Round each drive wheel of a factory robot, the gap between tyre and plastic covers needs a sturdy frame. Heights are from the floor, lengths from the axle, depths inward from the frame's outer face. The tyre is 180 mm in diameter, with its axle 90 mm high; it moves 6 mm up and down, and its outer face lies 2 mm deep. The covers leave an opening 243 mm wide at a height of 80 mm, 217 mm at 142 mm and 145 mm at its flat top, 206.5 mm high. Chassis pads, 45 mm high, have M8 threads 108 mm ahead and behind, 41.4 mm deep. Hexagonal cover posts, 12.7 mm across flats, screw in there, and the covers' ears rest on them at 202.5 mm. One part must fit both sides; 3,000 a year.

The posts already stand beside the wheel, so I let them hold the frame: it needs no screws of its own. It is one piece of S355 sheet, 2.66 mm thick, with a foot and a top flange bent inward.

The posts' studs pass through 9 mm holes in the two feet and clamp them to the pads. Higher up, the posts run through 16.4 mm eyes in the flange. A post is 14.7 mm over its corners, so the top can lean less than 1 mm before it is stayed. The flange slopes down by 10°, which keeps it clear of the covers' ears.

Up to a height of 197.7 mm, the outline follows the covers with a 0.5 mm gap. Above that, its sides are cut back to 72 mm from the axle to free the bend, which leaves up to 7 mm at the two upper corners; the rounded bend itself stays 1.3 mm below the covers. The wheel opening has a radius of 97 mm, centred 3 mm above the axle: 7 mm free ahead and behind, and 4 mm above the tyre at the top of its travel. The part is symmetrical, so one serves both sides. Its edges are tumbled before painting.

The part in CadQuery (millimetres):

```python
"""Wheel arch. Local x runs outward from its outer face. The long posts stand on its feet and pass through the ears of its top flange."""

import math
import cadquery as cq

SIDES = (1, -1)


def tan(angle):
    return math.tan(math.radians(angle))


def polar(r, angle, centre=(0, 0)):
    return centre[0] + r * math.cos(math.radians(angle)), centre[1] + r * math.sin(math.radians(angle))


def closed(half):
    """A symmetric outline from its half."""
    return half + [(-x, y) for x, y in reversed(half)]


HALF_WIDTH = 323.5
BELT = 80
REAR_BAND_TOP = 206
ARCH_R, ARCH_RISE, ARCH_CURVE = 97, 3, [(121, BELT), (108, 142), (72, REAR_BAND_TOP)]  # its foot leans for the covers' moulds
POST_X = 283.5
REAR_POSTS = [(POST_X, 108), (POST_X, 295)]
THICK = 2.66
CLEAR = {3: 3.4, 4: 4.5, 5: 5.5, 6: 6.6, 8: 9, 10: 11}
AXLE = 90
PAD = 45
ARCH_X = HALF_WIDTH + 1.4
STUD_D = 8
ARCH_FLANGE, ARCH_SLOPE, ARCH_EAR, ARCH_EYE = 56, 10, 28, 16.4

mid, top, post = -THICK / 2, REAR_BAND_TOP - THICK / 2, POST_X - ARCH_X
end, crown, rows = REAR_POSTS[0][1] + 12, ARCH_CURVE[2][0], [s * REAR_POSTS[0][1] for s in SIDES]
tip = polar(ARCH_FLANGE, 180 + ARCH_SLOPE, (mid, top))
flange = cq.Plane(
    origin=(mid, 0, top),
    xDir=(math.cos(math.radians(ARCH_SLOPE)), 0, math.sin(math.radians(ARCH_SLOPE))),
    normal=(-math.sin(math.radians(ARCH_SLOPE)), 0, math.cos(math.radians(ARCH_SLOPE))),
)
ears = [(v, u) for u, v in closed([(crown, 10), (crown, -ARCH_EAR), (end, -ARCH_EAR), (end, -ARCH_FLANGE - 1)])]

# Bent sheet: foot, wall and sloping top flange
corner = THICK / 2 * tan(45 + ARCH_SLOPE / 2)
sheet = (
    cq.Workplane("XZ", origin=(0, 130, 0))
    .polyline([
        (-54, PAD),
        (0, PAD),
        (0, top + corner),
        polar(THICK / 2, 90 + ARCH_SLOPE, tip),
        polar(-THICK / 2, 90 + ARCH_SLOPE, tip),
        (-THICK, top - corner),
        (-THICK, PAD + THICK),
        (-54, PAD + THICK),
    ])
    .close()
    .extrude(260)
)
sheet = sheet.edges("|Y").edges(">>X[-2]").fillet(THICK)
sheet = sheet.edges("|Y").edges(">X").fillet(2 * THICK)

# The wheel arch's outer line, in y and z
(y0, z0), (y1, z1), (y2, z2) = ARCH_CURVE
face = (
    cq.Workplane("YZ", origin=(-60, 0, 0))
    .moveTo(y0, PAD - 1)
    .lineTo(y0, z0)
    .threePointArc((y1, z1), (y2, z2))
    .lineTo(-y2, z2)
    .threePointArc((-y1, z1), (-y0, z0))
    .lineTo(-y0, PAD - 1)
    .close()
    .extrude(70)
    .cut(cq.Workplane("XY", origin=(-25, 0, top - 7)).box(90, 260, 30, centered=(True, True, False)))
)
ear_prism = cq.Workplane(flange).polyline(ears).close().extrude(10, both=True)

opening = (
    cq.Workplane("YZ", origin=(-60, 0, 0))
    .moveTo(-ARCH_R, 0)
    .lineTo(-ARCH_R, AXLE + ARCH_RISE)
    .threePointArc((0, AXLE + ARCH_RISE + ARCH_R), (ARCH_R, AXLE + ARCH_RISE))
    .lineTo(ARCH_R, 0)
    .close()
    .extrude(70)
)

stud_holes = (
    cq.Workplane("XY", origin=(0, 0, PAD - 0.5))
    .pushPoints([(post, y) for y in rows])
    .circle(CLEAR[STUD_D] / 2)
    .extrude(THICK + 1)
)
eyes = (
    cq.Workplane(flange)
    .pushPoints([((post - mid) / math.cos(math.radians(ARCH_SLOPE)), y) for y in rows])
    .circle(ARCH_EYE / 2)
    .extrude(THICK / 2 + 0.5, both=True)
)

arch = sheet.intersect(face.union(ear_prism)).cut(opening).cut(stud_holes).cut(eyes)

result = arch
```
